- Closes the service opening in a rover's belly and carries the instrument that hangs beneath it.
- Datum: centre of the opening, which is 104 mm along the rover (x) and 170 mm across (y), in a 1.5 mm floor.
- Four M4 nuts sit in the floor at x = ±44, y = ±92 mm.
- The payload bolts up from below to M4 threads on a 25 mm grid, four along x by six along y, centred on the datum. No thread may open into the hull, as dust would enter.
- Payload 5 kg; allow twice its weight on Earth, 98 N. The instrument should not sag more than 1 mm.
- Room on the belly: x = ±61, y = ±120 mm.
- Vacuum, dust, −40 to +60 °C. Two a year.

The hatch has to be a lid and a stiff mounting plate at once. A flat plate does both, so it is laser cut from 5052 sheet with no folds.

Sag sets the thickness. Over the 184 mm between screw rows, 98 N in the middle bends a 118 mm wide, 3 mm plate by about 0.7 mm, holes and the floor's own give ignored. At 1.5 mm it would be eight times as much.

The outline is 118 × 198 mm with 8 mm corners. It laps the opening by 7 mm at front and rear and by 14 mm at the sides, where the four 4.5 mm screw holes need the width.

The 24 grid holes are 7.1 mm, for blind self-clinching M4 posts. These keep the threads closed to the hull, and 5052 is soft enough to flow round their heads. The holes are drilled in a jig, because clinched posts need close, round holes.

The part in CadQuery (millimetres):

```python
"""Payload hatch.

The centre of the opening lies at x = 400, y = 0. z = 0 is the underside; the face at z = 3 lies against the floor.
"""

import cadquery as cq

LEFT, RIGHT = -1, 1
SIDES = (LEFT, RIGHT)
CLEAR = {3: 3.4, 4: 4.5, 5: 5.5}
HATCH, HATCH_LAP, HATCH_T, PAYLOAD_GRID = (348, 452, 85), 14, 3, 25
PAYLOAD_POST = (7.1, 12, 6)
HATCH_SCREWS = [(x, s * (HATCH[2] + 7)) for x in (HATCH[0] + 8, HATCH[1] - 8) for s in SIDES]

HATCH_X = (HATCH[0] + HATCH[1]) / 2
PAYLOAD_HOLES = [(HATCH_X + PAYLOAD_GRID * (i - 1.5), PAYLOAD_GRID * (j - 2.5)) for i in range(4) for j in range(6)]


def holes(points, d, z0, z1):
    return cq.Workplane("XY", origin=(0, 0, z0)).pushPoints(points).circle(d / 2).extrude(z1 - z0)


hatch = (
    cq.Workplane("XY", origin=(HATCH_X, 0, 0))
    .rect(HATCH[1] - HATCH[0] + HATCH_LAP, 2 * (HATCH[2] + HATCH_LAP))
    .extrude(HATCH_T)
    .edges("|Z")
    .fillet(8)
    .cut(holes(HATCH_SCREWS, CLEAR[4], 0, HATCH_T))
    .cut(holes(PAYLOAD_HOLES, PAYLOAD_POST[0], 0, HATCH_T))  # for blind M4 posts on a 25 mm grid: the payload hangs from them, under the belly
)

result = hatch
```
